- One of three seats on which a carrier spacecraft stands during launch, and from which it must lift off freely in space.
- Datum: top face of a 30 mm aluminium head, on the axis of a 16 mm hole.
- Carrier's cup: 35° half angle, 24 mm across its mouth, which lies 11 mm above the datum.
- An M10 separation bolt runs down the axis into a release nut under the head.
- Two M5 cap screws at ±17 mm come from above, through this part and the head, into that nut.
- Load: 15 kN downward, on top of the bolt's preload; the upward pull, also 15 kN, goes through the bolt.
- Vacuum, after months clamped together.
- Three a year.

After months under load the seat must not stick. The 35° flanks let the cup slide free as long as friction stays below tan 35° = 0.70. Bare titanium does not ensure that: it galls, and where launch vibration rubs off its oxide it can cold-weld in vacuum. So the cone's flank has a bonded dry film of molybdenum disulphide, about 0.01 mm thick, which keeps friction near 0.2 or less. It lifts the cup by less than 0.02 mm. Titanium also avoids aluminium on aluminium, should the cup be of that.

The part is turned, cone first and then spigot. Then the flank is grit-blasted, sprayed with the film and baked, with the rest masked. A 15.9 mm spigot centres it in the head. The 46 mm flange is 5 thick and spreads the load. The M5 heads stand on it and reach 10 mm, so a 24 mm neck lifts the cone's base to 11, clear of them. The cone is 7 mm high.

An 11 mm bore passes the bolt. The bolt's preload must exceed the 15 kN pull, or the cup lifts during launch; with 20 kN of it, the seat bears up to 35 kN. The neck's ring has 357 mm², so 35 kN gives 98 MPa. On the cone, the projected area of about 294 mm² sees 119 MPa. Both are well under titanium's 275 MPa yield.

CAD program (CadQuery, mm):

```python
"""Cone seat. Its 35 degree cone stands over the screws' heads and lets go of the carrier's cup; the M10 separation bolt passes through it."""

import math
import cadquery as cq

SEAT_H = 11  # height of the cone's base over the head's top face, which is z = 0
M5_CLEAR = 5.5
SIDES = (-1, 1)


def tan(angle):
    return math.tan(math.radians(angle))


# The cone's flank gets a bonded dry film of molybdenum disulphide, 0.01 thick, which is not drawn
seat = (
    cq.Workplane("XZ")
    .polyline([(5.5, -6), (7.5, -6), (7.95, -5.5), (7.95, 0), (23, 0), (23, 5), (12, 5), (12, SEAT_H), (12 - 7 * tan(35), SEAT_H + 7), (5.5, SEAT_H + 7)])
    .close()
    .revolve(360, (0, 0, 0), (0, 1, 0))
    .copyWorkplane(cq.Workplane("XY", origin=(0, 0, 5)))
    .pushPoints([(0, s * 17) for s in SIDES])
    .hole(M5_CLEAR, 5)
)

result = seat
```
